This is the turning outer shell of a drone's propeller motor, which runs at up to 4,900 rpm and passes 2.3 N m and 73 N of thrust to the propeller. Heights are from the motor's mounting face: a bonded magnet ring, 68.95 mm outside, spans 12 to 32 mm and must run 0.3 mm from a fixed core; windings reach 34.5 mm, at radii of 20 to 29 mm, and need cooling air; a shaft with a 10.04 mm seat has its collar at 37.5 mm; and the propeller's hub, 28 mm across, sits at 44 mm with four M3 screws on a 20 mm circle. The fixed foot below is 4 mm thick, spray and dust are about, and ten motors an aircraft make 1,500 a year.

A 0.3 mm air gap leaves no room for runout. So the rim, the 69 mm magnet seat and the 10 mm shaft bore are turned in one chucking, from 7075-T6. The top, vents and threads follow in a second set-up, and the fits are masked when it is anodised.

The seat ends in a 1.5 mm step at 32 mm, which sets the ring's height. Outside it is 72 mm, a 1.5 mm wall, with six shallow grooves. The rim stops at 7 mm, 3 mm higher than the foot's 4 mm flange.

The top is 2.5 mm thick and clears the windings by 3 mm. Twelve 11 × 6 mm slots over the windings let air through. They let spray in too, which is the price of cooling.

In the middle a 36 mm boss makes the metal 6.5 mm deep. That gives length for the press fit on the shaft and for the propeller's threads, so torque goes straight from magnets to propeller.

The model, in build123d:

```python
"""Motor bell."""

import math
from build123d import *

RING_D = 69
RING_Z = 12
RING_H = 20
BELL_D, BELL_Z, BELL_CEILING, BELL_TOP, BELL_EDGE, BELL_BOSS_D, BELL_BOSS_Z = 72, 7, 37.5, 40, 2, 36, 44
VENTS, VENT_R, VENT_W, VENT_L = 12, 28, 6, 11
BELL_GROOVES, BELL_GROOVE_W, BELL_GROOVE_DEPTH = range(14, 30, 3), 1.5, 0.3
SHAFT_D = 10
PROP_PCD = 20


def turned(point, angle):
    c, s = math.cos(math.radians(angle)), math.sin(math.radians(angle))
    return (point[0] * c - point[1] * s, point[0] * s + point[1] * c)


def ring_of(radius, count, start=0):
    return [turned((radius, 0), start + 360 * k / count) for k in range(count)]


def lathe(profile):
    """A solid of revolution about z through (radius, z) corners."""
    with BuildPart() as part:
        with BuildSketch(Plane.XZ):
            Polygon(*profile, align=None)
        revolve(axis=Axis.Z)
    return part.part


PROP_HOLES = ring_of(PROP_PCD / 2, 4, 45)
BELL_PROFILE = [
    (BELL_BOSS_D / 2 - 0.5, BELL_BOSS_Z), (BELL_BOSS_D / 2, BELL_BOSS_Z - 0.5), (BELL_BOSS_D / 2, BELL_TOP), (BELL_D / 2 - BELL_EDGE, BELL_TOP),
    (BELL_D / 2, BELL_TOP - BELL_EDGE), (BELL_D / 2, BELL_Z + 0.3), (BELL_D / 2 - 0.3, BELL_Z),
]
BELL_BORE = [
    (RING_D / 2 + 0.3, BELL_Z), (RING_D / 2, BELL_Z + 0.3), (RING_D / 2, RING_Z + RING_H), (RING_D / 2 - 1.5, RING_Z + RING_H), (RING_D / 2 - 1.5, BELL_CEILING),
    (SHAFT_D / 2 + 0.3, BELL_CEILING), (SHAFT_D / 2, BELL_CEILING + 0.3), (SHAFT_D / 2, BELL_BOSS_Z),
]

with BuildPart() as bell:
    add(lathe(BELL_PROFILE + BELL_BORE))
    with BuildSketch(Plane.XZ):
        with Locations(*[(BELL_D / 2, z) for z in BELL_GROOVES]):
            Rectangle(2 * BELL_GROOVE_DEPTH, BELL_GROOVE_W, align=(Align.CENTER, Align.MIN))
    revolve(axis=Axis.Z, mode=Mode.SUBTRACT)
    with BuildSketch(Plane.XY.offset(BELL_CEILING)):
        with PolarLocations(VENT_R, VENTS):
            SlotOverall(VENT_L, VENT_W, rotation=90)
        with Locations(*PROP_HOLES):
            Circle(1.5)
    extrude(amount=BELL_BOSS_Z - BELL_CEILING, mode=Mode.SUBTRACT)

result = bell.part
```
